The bought welding torch does not fit our robot's tool flange. We need a piece between the two.

Take the flange's face as zero and measure angles from the flange's pin, anticlockwise as you look at that face. The flange is 100 mm across with a 48 mm bore. It has six M6 threads on an 82 mm circle, first at 30°, and a 6 mm pin at radius 41, 0°, standing 8 mm out. The torch has an insulating disc 88 mm across. Its six M4 screws lie on a 76 mm circle, first at 15°, and reach 7 mm past the disc. A 6 mm pin locates it at radius 35, 180°.

A fixed sleeve of 34 mm passes through the middle. Keep the torch within 15 mm of the flange. Torch and adapter share a payload of 8 kg, and peak torque is 42 N m. 400 wanted each year.

The two screw circles are only 6 mm apart in diameter, so the screws have to stand between each other. With the M6 at 30° and the M4 at 15°, about 3 mm of metal remains between a counterbore and the next thread.

The ring is 10 mm thick. That sinks the M6 heads 6.5 mm, just below the face, and leaves 3.5 mm under them. It also gives the M4 screws their full 7 mm of thread, 1.75 times their diameter, which is enough in aluminium.

Every gram counts against the payload. In 6061 the ring weighs less than 0.18 kg; steel would be nearly three times that. It is turned from tube, drilled and anodised.

A 48 mm spigot, 3 mm long, centres it in the flange, and the pins only set the angle. Both pin holes go right through. The 42 mm bore clears the fixed sleeve by 4 mm all round.

The model, in build123d:

```python
"""Adapter ring. The flange's face lies at z = 200, not at zero; the torch is on the +z side, and angles run from +x."""

import math
from collections import defaultdict, namedtuple
from build123d import *

Bolts = namedtuple("Bolts", "size length way level spots grip")  # the heads bear at level and clamp grip mm
Bore = namedtuple("Bore", "way level spots d depth cored fit above", defaults=(0, False, 4))
Flat = namedtuple("Flat", "way level box cutter above turn", defaults=(4, 0))  # turn: degrees about the middle of the box
Holes = namedtuple("Holes", "way level spots d depth kind thread above", defaults=("drill", 0, 0))
PITCH = {3: 0.5, 4: 0.7, 5: 0.8, 6: 1, 8: 1.25, 10: 1.5, 12: 1.75, 16: 2}
TAP_DRILL = {3: 2.5, 4: 3.3, 5: 4.2, 6: 5, 8: 6.8, 10: 8.5, 12: 10.2, 16: 14}
CLEARANCE = {3: 3.4, 4: 4.5, 5: 5.5, 6: 6.6, 8: 9, 10: 11, 12: 13.5, 16: 18.5}
COUNTERBORE = {3: 6, 4: 8, 5: 10, 6: 11, 8: 15, 10: 18, 12: 20, 16: 36}


def sign(way):
    return -1 if way[0] == "-" else 1


def polar(radius, angle, centre=(0, 0)):
    return centre[0] + radius * math.cos(math.radians(angle)), centre[1] + radius * math.sin(math.radians(angle))


def circle(d, count, first=0, centre=(0, 0)):
    return [polar(d / 2, first + 360 * k / count, centre) for k in range(count)]


def rect(u0, v0, u1, v1, r=0):
    return [(u0, v0, r), (u1, v0, r), (u1, v1, r), (u0, v1, r)]


def clear(bolts, sunk=0, past=1):
    """Clearance holes for a set of screws, with a counterbore or spot face if the heads are sunk."""
    seats = [Holes(bolts.way, bolts.level, bolts.spots, COUNTERBORE[bolts.size], 0, "flat", 0, sunk)] if sunk else []
    return [*seats, Holes(bolts.way, bolts.level, bolts.spots, CLEARANCE[bolts.size], bolts.grip + past)]


def tapped(bolts, through=0):
    """The tapped holes that a set of screws goes into: blind, or through a wall of that thickness."""
    pitch = PITCH[bolts.size]
    thread = (through or bolts.length - bolts.grip) + 2 * pitch
    return Holes(bolts.way, bolts.level - sign(bolts.way) * bolts.grip, bolts.spots, bolts.size, thread + 2 * pitch, "tap", thread)


def on_axis(bolts):
    """The same screws as a turned piece sees them, whose z is their axis."""
    return bolts._replace(way=bolts.way[0] + "Z")


WRIST = 200
DRAFT = 1.5
LEAD_IN = 0.5
SLIP = 0.04
DOWEL_D = 6
FLANGE_D, FLANGE_BORE = 100, 48
RING_FACE = 210
RING_BOLTS = Bolts(6, 10, "+X", WRIST + 3.5, circle(82, 6, 30), 3.5)
RING_DOWEL, MOUNT_DOWEL = [(41, 0)], [(-35, 0)]
MOUNT_BOLTS = Bolts(4, 55, "+X", RING_FACE + 48, circle(76, 6, 15), 48)


def spot(axis, level, u=0, v=0):
    return Vector({"X": (level, u, v), "Y": (u, level, v), "Z": (u, v, level)}[axis[-1]])


def face(way, level, u=0, v=0):
    """The plane at that level that looks that way; its x runs along u."""
    return Plane(spot(way, level, u, v), x_dir=spot(way, 0, 1, 0), z_dir=spot(way, sign(way)))


def sketch(corners, plane=Plane.XY):
    area = sum(a[0] * b[1] - a[1] * b[0] for a, b in zip(corners, corners[1:] + corners[:1]))
    with BuildSketch(plane) as drawn:
        Polygon(*(c[:2] for c in corners[::1 if area > 0 else -1]), align=None)
        for u, v, *r in corners:
            if r and r[0]:
                fillet(drawn.vertices().sort_by_distance((u, v, 0))[0], r[0])
    return drawn.sketch


def seen_from(way, corners):
    flip = face(way, 0).y_dir.dot(spot(way, 0, 0, 1))
    return [(u, v * flip, *r) for u, v, *r in corners]


def profile(corners):
    """Half a section, to revolve about z."""
    return sketch(corners, Plane.XZ)


def block(axis, start, end, corners, draft=DRAFT, edge=0):
    """An outline extruded from start to end with draft, its far edge rounded."""
    way = ("+" if end > start else "-") + axis
    with BuildPart() as part:
        extrude(sketch(seen_from(way, corners)), abs(end - start), dir=(0, 0, 1), taper=draft)
        if edge:
            fillet(part.edges().group_by(Axis.Z)[-1], edge)
    return face(way, start).location * part.part


def spun(axis, corners, centre=(0, 0), seam=0):
    with BuildPart() as part:
        revolve(profile(corners), Axis.Z)
    return face("+" + axis, 0, *centre).location * Rot(0, 0, seam) * part.part


def stepped(outside, inside=()):
    """The profile of a turned piece from its steps (diameter, from, to); every outer corner gets a lead-in."""
    start, end = outside[0][1], outside[-1][2]
    points = [(d / 2, z) for d, *span in outside for z in span] + [(d / 2, z) for d, *span in inside or [(0, start, end)] for z in span][::-1]
    corners = []
    for before, here, after in zip(points[-1:] + points, points, points[1:] + points[:1]):
        a, b = Vector(before) - Vector(here), Vector(after) - Vector(here)
        edge = LEAD_IN if min(a.length, b.length) > 1.2 else 0.3
        corners += [tuple(Vector(here) + side.normalized() * edge)[:2] for side in (a, b)] if here[0] and a.cross(b).Z < 0 else [here]
    return corners


def machine(cuts, turned=Location()):
    """Takes faces, bores and holes off the piece that is being built."""
    tools = defaultdict(list)
    for cut in cuts:
        if isinstance(cut, Flat):
            pocket = block(cut.way[1], cut.level, cut.level + sign(cut.way) * cut.above, rect(*cut.box, cut.cutter / 2), 0)
            tools[cut.way].append(turned * pocket.rotate(Axis(pocket.bounding_box().center(), spot(cut.way, 1)), cut.turn))
            continue
        r = cut.d / 2
        if isinstance(cut, Bore) and cut.fit:
            wall = [(r + LEAD_IN, cut.above), (r + LEAD_IN, 0), (r, -LEAD_IN), (r, -cut.depth)][not cut.above:]
        elif isinstance(cut, Holes) and cut.kind == "tap":
            wall = [(r, cut.above), (r, -cut.thread), (TAP_DRILL[cut.d] / 2, -cut.thread), (TAP_DRILL[cut.d] / 2, -cut.depth)]
        else:
            wall = [(r, cut.above), (r, -cut.depth)]
        drill_point = 0.3 * cut.d if isinstance(cut, Holes) and cut.kind == "pointed" else 0
        tool = spun("Z", [(0, cut.above), *wall, (0, -cut.depth - drill_point)])
        tools[cut.way] += [turned * face(cut.way, cut.level, *at).location * tool for at in cut.spots]
    for side in tools.values():
        add(side, mode=Mode.SUBTRACT)


ADAPTER_RING = [(FLANGE_BORE - SLIP, WRIST - 3, WRIST), (FLANGE_D, WRIST, RING_FACE)], [(42, WRIST - 3, RING_FACE)]
ADAPTER_RING_CUTS = [*clear(on_axis(RING_BOLTS), 7), tapped(on_axis(MOUNT_BOLTS), 10), Holes("+Z", RING_FACE, RING_DOWEL + MOUNT_DOWEL, DOWEL_D, 11, "ream")]

with BuildPart() as part:
    revolve(profile(stepped(*ADAPTER_RING)), Axis.Z)
    machine(ADAPTER_RING_CUTS)

result = part.part
```
